- Job: the large wheel of the first reduction in a mini servo. It takes the motor's drive and passes it to a pinion on the same axis.
- Datum: the gear's axis, z = 0 at its lower thrust face, which the wheel must clear by 0.15.
- Driven by a brass pinion of 8 teeth, module 0.3, 20 degrees, profile shift +0.45, at 7.35 mm centres, from z = -0.15 to 1.05.
- Fixed on a hardened steel pinion's stub, Ø2.525, which enters from above. The stub's teeth run through it, and its length follows this wheel.
- Room: case walls 13.4 mm apart, deck at z = -0.1, next wheel's underside at z = 1.25. The next wheel can tilt and float, so leave 0.4 mm below it.
- Load: 0.012 N m at stall, about 3,900 rpm, greased.
- Yearly need: 50,000.

At these centres the wheel's pitch radius is 7.35 - 1.2 = 6.15 mm, which makes 41 teeth. The load is 0.012 N m / 6.15 mm = 2 N. Steel would be wasted on that, so I use free-cutting brass, turned, reamed and hobbed on its bore.

The pinion is shifted outward by 0.45 module, so I shift the wheel inward by as much and the centres stay standard. The tips then measure 12.63 mm and clear the walls by about 0.4 mm a side. I take 0.03 mm off the teeth's thickness for backlash.

The 0.4 mm under the next wheel and 0.15 mm above the thrust face leave 0.7 mm of thickness, all of it inside the motor pinion's length. A plain disc is enough. Its 2.5 mm bore is 0.025 mm under the stub, whose tooth stumps bite like a knurl, and a 0.1 mm countersink on top lets them start straight.

The part in FreeCAD (millimetres):

```python
"""First wheel. z = 0 is its underside, 0.15 above the gear's lower thrust face."""

import math

import FreeCAD as App
import Part
from FreeCAD import Vector


class Teeth:
    """Involute teeth. shift and trim, by which the tips are turned down, are in modules; backlash is taken off the tooth's thickness."""

    def __init__(self, module, count, shift, backlash, trim=0, pressure_angle=20):
        self.module = module
        self.count = count
        self.shift = shift
        self.backlash = backlash
        self.trim = trim
        self.pressure_angle = pressure_angle

    @property
    def pitch_r(self):
        return self.module * self.count / 2

    @property
    def tip_r(self):
        return self.pitch_r + self.module * (1 + self.shift - self.trim)

    @property
    def root_r(self):
        return self.pitch_r - self.module * (1.25 - self.shift)


MODULE = 0.3
SHIFT = 0.45  # pinions outward and wheels inward, against undercut
BACKLASH = 0.03  # off the wheels' teeth
WHEEL_1 = Teeth(MODULE, 41, -SHIFT, BACKLASH)
EDGE = 0.1  # countersink at the top of the bore
WHEEL_1_T, WHEEL_1_BORE_D = 0.7, 2.5


def polar(radius, degrees):
    return Vector(radius * math.cos(math.radians(degrees)), radius * math.sin(math.radians(degrees)), 0)


def gear_outline(teeth):
    """All teeth of a gear, the first one centred on +x."""
    tip_r, pressure = teeth.tip_r, math.radians(teeth.pressure_angle)
    base_r = teeth.pitch_r * math.cos(pressure)
    thickness = teeth.module * (math.pi / 2 + 2 * teeth.shift * math.tan(pressure)) - teeth.backlash

    def half_tooth(r):
        roll = math.acos(min(base_r / r, 1))
        return math.degrees(thickness / (2 * teeth.pitch_r) + math.tan(pressure) - pressure - math.tan(roll) + roll)

    foot_r = max(base_r, teeth.root_r)
    radii = [foot_r + (tip_r - foot_r) * f for f in (0, 0.15, 0.4, 0.7, 1)]
    step, foot, tip = 360 / teeth.count, half_tooth(foot_r), half_tooth(tip_r)
    origin, up = Vector(0, 0, 0), Vector(0, 0, 1)

    def tooth_side(middle, side):
        """One side of a tooth, from root to tip."""
        edges = []
        if foot_r > teeth.root_r:
            edges.append(Part.makeLine(polar(teeth.root_r, middle + side * foot), polar(foot_r, middle + side * foot)))
        flank = Part.BSplineCurve()
        flank.interpolate([polar(r, middle + side * half_tooth(r)) for r in radii])
        edges.append(flank.toShape())
        return edges

    edges = []
    for middle in (k * step for k in range(teeth.count)):
        edges += tooth_side(middle, -1)
        edges.append(Part.makeCircle(tip_r, origin, up, middle - tip, middle + tip))
        edges += tooth_side(middle, 1)[::-1]
        edges.append(Part.makeCircle(teeth.root_r, origin, up, middle + foot, middle + step - foot))
    return Part.Face(Part.Wire(edges))


teeth = WHEEL_1
thickness = WHEEL_1_T
bore_d = WHEEL_1_BORE_D

wheel = gear_outline(teeth).extrude(Vector(0, 0, thickness))
wheel = wheel.cut(Part.makeCylinder(bore_d / 2, thickness + 2, Vector(0, 0, -1)))
wheel = wheel.cut(Part.makeCone(bore_d / 2, bore_d / 2 + EDGE, EDGE, Vector(0, 0, thickness - EDGE)))

result = wheel
Part.show(result)
```
